Weed and drifting line must not enter the intake of a boat's underwater thruster. Design the guard ahead of it; a boat has two, so 600 a year.

Datum: the thruster's axis at the duct's forward face, x forward.

1. The duct is 89.5 mm across outside and 82 mm inside. Its mouth has a rebate 86 mm across and 5 mm deep.
2. The hull's flat underside lies 23 mm above the axis. A tunnel in it, 90 mm wide, takes the top of the duct and runs out at about x = 110 mm.
3. Two M5 threads face down from the hull at x = 146 mm, 16 mm to each side.
4. The duct's position against these threads can vary by 0.7 mm.
5. At 8 m/s a mat of weed over the whole intake presses with about 200 N.
6. Weed should slide off by itself under way.
7. The guard is removed from below, the thruster staying on. It works in fresh and salt water.

Seven ribs run from the hull ahead down to a half ring at the duct. Because they slope aft and down, the passing water should carry weed off underneath. They stand 11 to 13 mm apart, centre to centre.

The middle rib is the longest and takes about 37 N of the 200 N. Over its 164 mm that bends it with 760 N mm, under 40 MPa even at its 6 mm deep aft end. Glass-filled PA6 carries this wet and bears a knock from driftwood. The ribs are 4.3 mm wide at the bottom and taper upward, so the mould's core can reach down between them.

A lip 4.8 mm long hooks into the duct's rebate and holds the aft end without screws. The forward end is a 4 mm frame against the hull, with two 6.6 mm holes. Round an M5 screw they leave 0.8 mm a side, enough for the duct's 0.7 mm.

The model, in build123d:

```python
"""Weed guard: x forward, with the duct's forward face at x = 146; y and z from the thruster's axis, z up.

HULL_LINES keeps the boat's own y and z, in which the axis lies at z = THRUSTER_Z.
"""

import math
from build123d import *

SIDES = (-1, 1)  # starboard, port
HULL_LINES = [
    (44, 0, (38, 54), (58, 76), (80, 80), (99, 99), (151, 99), (166, 84), (186, 85), (189, 126), (191, 156), 193),
    (62, 8, (38, 50), (58, 70), (80, 70), (99, 97), (151, 97), (170, 70), (198, 70), (202, 126), (204, 156), 206),
    (80, 8, (38, 50), (58, 70), (80, 70), (99, 97), (151, 97), (170, 70), (198, 70), (202, 126), (208, 156), 210),
    (110, 14, (38, 50), (58, 70), (80, 70), (99, 97), (151, 97), (170, 70), (198, 70), (202, 125), (253, 156), 256),
    (168, 20, (38, 50), (58, 70), (80, 70), (99, 97), (151, 97), (170, 70), (198, 70), (202, 125), (253, 156), 256),
    (255, 18, (50, 50), (70, 70), (80, 70), (99, 70), (151, 70), (170, 70), (198, 70), (202, 125), (253, 156), 256),
    (322, 20, (50, 50), (70, 70), (80, 70), (99, 70), (151, 70), (170, 70), (197, 67), (202, 125), (252, 156), 255),
    (390, 25, (50, 50), (67, 68), (84, 73), (102, 76), (144, 76), (167, 67), (196, 67), (204, 152), (222, 172), 226),
    (450, 40, (50, 50), (70, 68), (86, 74), (104, 78), (140, 78), (166, 67), (194, 67), (203, 155), (205, 172), 207),
    (715, 40, (50, 50), (70, 68), (86, 75), (102, 80), (130, 80), (154, 67), (180, 67), (192, 155), (194, 172), 196),
    (790, 60, (28, 58), (62, 80), (76, 88), (90, 94), (114, 94), (138, 78), (160, 78), (173, 155), (175, 172), 177),
    (870, 40, (19, 76), (48, 97), (60, 105), (72, 111), (92, 111), (112, 95), (131, 95), (144, 155), (146, 172), 148),
    (935, 20, (13, 95), (36, 113), (46, 120), (55, 125), (67, 125), (80, 113), (96, 113), (105, 156), (107, 172), 109),
    (965, 12, (11, 105), (28, 120), (36, 128), (43, 135), (51, 141), (60, 146), (70, 150), (77, 164), (79, 176), 82),
    (992, 12, (9, 115), (20, 126), (26, 134), (31, 142), (36, 150), (40, 158), (44, 166), (47, 174), (50, 182), 53),
    (1008, 8, (7, 134), (15, 142), (18, 149), (21, 156), (23, 163), (25, 170), (27, 177), (29, 183), (31, 189), 33),
    (1013, 0, (7, 178), (13, 180), (16, 182), (18, 184), (20, 186), (22, 188), (24, 190), (26, 192), (28, 194), 30),
]
BOTTOM_Z = HULL_LINES[1][3][1]  # the flats beside the tunnels
BAR_PITCH = 32
THRUSTER_Z = 47
UNDER_HULL = BOTTOM_Z - THRUSTER_Z
DUCT_D = 90
DUCT_X = (48, 65, 124, 146)  # aft end, shoulder, parting line, forward end
DUCT_MOUTH, DUCT_REBATE = 82, (5, 86)  # the rebate takes the guard's lip
MOULD_FIT = 0.1
DRAFT = 0.7
EAR_X = 98
EAR_Y = 56
EAR_T = 4
FLOAT_HOLE = 6.6  # round an M5 screw, so that the guard settles where the duct puts it
GUARD_RING = 152
GUARD_RIBS = [(0, 298), (13, 282), (26, 258), (37, 232)]  # y, and x where it meets the frame
GUARD_CHEEK = 207
GUARD_BOLT_X = 292


def polygon(corners, grow=0):
    """A face from its corners (x, y) or (x, y, radius)."""
    face = Face(Wire.make_polygon([c[:2] for c in corners]))
    face = face if face.normal_at().Z > 0 else Face(Wire.make_polygon([c[:2] for c in corners[::-1]]))
    for x, y, r in (c for c in corners if len(c) > 2 and c[2]):
        face = face.fillet_2d(r, [face.vertices().sort_by_distance((x, y, 0))[0]])
    return Face(face.outer_wire().offset_2d(grow)) if grow else face


def outline(half, grow=0):
    """A face that is symmetric about the x axis, from the corners (x, y, radius) of one half."""
    return polygon([(x, -y, r) for x, y, r in half] + [c for c in half[::-1] if c[1]], grow)


def bore(d, depth=20):
    """A plain hole from a little above a face down into it."""
    return Solid.make_cylinder(d / 2, depth + 2, Plane.XY.offset(-depth))


FLIP = Rot(180, 0, 0)
BAR_SEATS = [Pos(EAR_X, side * EAR_Y, UNDER_HULL) for side in SIDES] + [Location((GUARD_BOLT_X, 0, UNDER_HULL), (0, 0, 90))]
BAR_BOLTS = [seat * Pos(end * BAR_PITCH / 2, 0, 0) for seat in BAR_SEATS for end in SIDES]
GUARD_SCREWS = [bolt * Pos(0, 0, -EAR_T) * FLIP for bolt in BAR_BOLTS[4:]]


def lathed(points):
    """A solid of revolution about x, from its half section (x, radius)."""
    return Solid.revolve(polygon(points), 360, Axis.X)


def drafted(length):
    return length * math.tan(math.radians(DRAFT))


GUARD_UNDER = UNDER_HULL - EAR_T
GUARD_OPENING = [(DUCT_X[2], DUCT_MOUTH / 2 + 0.6, 0), (218, DUCT_MOUTH / 2 + 0.6, 40), (GUARD_BOLT_X + 8, 0, 8)]
CHEEK_FOOT = -7


def guard_rib(y, end):
    """Points of a rib's lower edge, and of its upper edge, from the ring to the frame."""
    low, start = -math.sqrt((DUCT_D / 2 - 1.5) ** 2 - y**2) - (y == 0), DUCT_X[3] + 1
    way = lambda along, up: (start + along * (end - start), low + up * (GUARD_UNDER - low))
    return [way(0, 0), way(0.1, -0.02), way(0.4, 0.135), way(0.7, 0.51), (end - 3, GUARD_UNDER + 1)], [(start, low + 6), way(0.34, 0.24), way(0.6, 0.56), (end - 14, UNDER_HULL)]


def trough(r, x0, x1):
    """Half round under the axis, with drafted sides up to the hull."""
    top = r + drafted(UNDER_HULL)
    rim = Wire([Edge.make_three_point_arc((x0, -r, 0), (x0, 0, -r), (x0, r, 0)), *Wire.make_polygon([(x0, r, 0), (x0, top, UNDER_HULL), (x0, -top, UNDER_HULL), (x0, -r, 0)], close=False).edges()])
    return Solid.extrude(Face(rim), (x1 - x0, 0, 0))


def tapered(half, z0, z1, draft):
    """A prism on an outline that widens upward."""
    rings = [Pos(0, 0, z) * outline(half, (z - z0 + 1) * math.tan(math.radians(draft))).outer_wire() for z in (z0, z1)]
    return Solid.make_loft(rings, ruled=True)


front, outer, mouth = DUCT_X[3], DUCT_D / 2 - 0.2, DUCT_MOUTH / 2
tip, rebate = front - DUCT_REBATE[0] + 2 * MOULD_FIT, DUCT_REBATE[1] / 2 - MOULD_FIT
with BuildPart() as guard:
    with BuildSketch(Plane.XZ):  # ring and cheeks
        with BuildLine():
            Polyline((GUARD_CHEEK, GUARD_UNDER + 1), (front, GUARD_UNDER + 1), (front, -outer - 1), (GUARD_RING, -outer - 1), (GUARD_RING - 0.5, 2 * CHEEK_FOOT), (GUARD_RING - 0.3, CHEEK_FOOT))
            RadiusArc((GUARD_RING - 0.3, CHEEK_FOOT), (GUARD_CHEEK, GUARD_UNDER + 1), -130)
        make_face()
    extrude(amount=DUCT_D, both=True)
    add(trough(outer, front, GUARD_CHEEK) - trough(mouth, front, GUARD_CHEEK), mode=Mode.INTERSECT)
    add(lathed([(tip, mouth + 0.1), (front, mouth), (front, rebate), (tip, rebate - 0.3)]).split(Plane.XY.offset(-2), Keep.BOTTOM))  # lip, in the duct's rebate
    rim = tapered([(front - 1, outer + 1.5, 0), (228, outer + 1.5, 60), (GUARD_BOLT_X + 8, 24, 6)], GUARD_UNDER, UNDER_HULL, 2)  # frame, against the hull
    add((rim - tapered(GUARD_OPENING, GUARD_UNDER, UNDER_HULL, 2)).split(Plane.YZ.offset(front)))
    for y, end in GUARD_RIBS:
        lower, upper = guard_rib(y, end)
        edges = [Edge.make_spline(lower), Edge.make_spline(upper), *Wire.make_polygon([lower[-1], (end + 1, UNDER_HULL), upper[-1]], close=False).edges(), Edge.make_line(lower[0], upper[0])]
        blade = Solid.extrude(Plane.XZ.offset(3) * Face(Wire(edges)), (0, 6, 0))
        blade &= Solid.extrude(Plane.YZ * polygon([(-2.2, -50), (2.2, -50), (2.2 - drafted(75), 25), (drafted(75) - 2.2, 25)]), (GUARD_BOLT_X + 10, 0, 0))
        add([Pos(0, at, 0) * blade for at in {-y, y}])
    add([place * bore(FLOAT_HOLE, EAR_T + 1) for place in GUARD_SCREWS], mode=Mode.SUBTRACT)

result = guard.part
```
